- Ends the swing of a suspension crank in both directions, by standing in a hole of the crank's outer plate.
- Datum: the inner face of a 6 mm S355 side skirt, to which the stop is fixed.
- The crank plate is 5 mm thick and lies 37.5 to 42.5 mm inward of the datum. Its hole is 23 mm, centred 36.8 mm from the crank's pivot.
- Wanted: 14° of swing in all.
- Load: a 2 g landing of a 250 kg robot on one bogie a side puts 2.45 kN on the crank's foot, which is 86 mm out at the top of the swing. That is 5.7 kN on the stop, with no help from the damper.
- Mud and water; 400 pieces a year.

A pin of 14 mm in the 23 mm hole leaves 9 mm of play, which at 36.8 mm radius gives the 14° of swing.

The same diameter would fail at the skirt. There, 5.7 kN acts 40 mm out, and 228 N m would put over 800 MPa into a 14 mm pin. So the pin grows through a short cone to 20 mm, which brings the bending down to 290 MPa. That calls for S355; S235 would yield. The cone begins 1.5 mm before the plate, so the plate can't rub on it.

The tip passes 1 mm through the plate and is chamfered, to find the hole as the skirt goes on. The part is turned from bar in one holding and welded to the skirt, which is of the same steel, then painted with it.

CAD program (CadQuery, mm):

```python
"""Bogie stop. z runs outward from the middle of the track; the skirt's inner face, the brief's datum, is at z = 60."""

import cadquery as cq

SKIRT_U = 60
ARM_W = 32
BUSH_FLANGE = 1.5
BOGIE_T = 5
STOP_PIN = 14

STACK = ARM_W / 2 + BUSH_FLANGE


def make_bogie_stop():
    return (
        cq.Workplane("XZ")
        .polyline([
            (0, STACK - 1),
            (STOP_PIN / 2 - 1, STACK - 1),
            (STOP_PIN / 2, STACK),
            (STOP_PIN / 2, STACK + BOGIE_T + 1.5),
            (10, STACK + BOGIE_T + 6),
            (10, SKIRT_U - 1),
            (9, SKIRT_U),
            (0, SKIRT_U),
        ])
        .close()
        .revolve(360, (0, 0), (0, 1))
    )


result = make_bogie_stop()
```
